An operator winds a 70 mm hand wheel with finger and thumb, up to 150 turns at a time, and needs a grip that spins freely on it. The grip runs on a fixed steel pivot standing on the wheel's top face, 25 mm from the wheel's centre: 6 mm in diameter and 25 mm long, with a head 10 mm across and 4.5 mm high. The hand pushes with about 3 N, the room is dry, no grease should reach the fingers, and one is made a year.

The grip has to turn dry on steel, so I turn it from acetal rod, which slides without grease and is warm to the touch.

It is 16 mm across and 36 mm long, enough for finger and thumb, and stays 2 mm inside the wheel's rim. The lower 11 mm taper to a 12 mm foot, so the rubbing face on the wheel has a small radius and little drag.

The bore is 6.2 mm for a free fit on the 6 mm pivot. A counterbore of 11 mm from the top ends 24.5 mm above the wheel. The pivot is 25 mm long, so the head can be tightened fully and still leaves 0.5 mm of end play. The head ends 6.5 mm below the top, where fingers don't touch it. The top rim is rounded to 2 mm.

The model, in OpenSCAD:

```openscad
// Handle.

$fn = 96;

HANDLE_D = 16;
HANDLE_L = 36;
HANDLE_FOOT = 11;
// ISO 7379 shoulder screw, on which the handle turns
PIVOT_D = 6;
PIVOT_L = 25;
HANDLE_BORE = PIVOT_D + 0.2;
HANDLE_SINK = 11;
HANDLE_SEAT = PIVOT_L - 0.5;
HANDLE_TIP = 12;
HANDLE_R = 2;

eps = 0.01;

// The (radius, z) outline of the turned piece, its top rim rounded.
module half_section() {
    rim = [for (a = [0 : 3.75 : 90])
        [HANDLE_D / 2 - HANDLE_R + HANDLE_R * cos(a), HANDLE_L - HANDLE_R + HANDLE_R * sin(a)]];
    polygon(concat(
        [[0, 0], [HANDLE_TIP / 2, 0], [HANDLE_D / 2, HANDLE_FOOT]],
        rim,
        [[0, HANDLE_L]]
    ));
}

difference() {
    rotate_extrude() half_section();
    translate([0, 0, -eps]) cylinder(d = HANDLE_BORE, h = HANDLE_L + 2 * eps);
    translate([0, 0, HANDLE_SEAT]) cylinder(d = HANDLE_SINK, h = HANDLE_L - HANDLE_SEAT + eps);
}
```
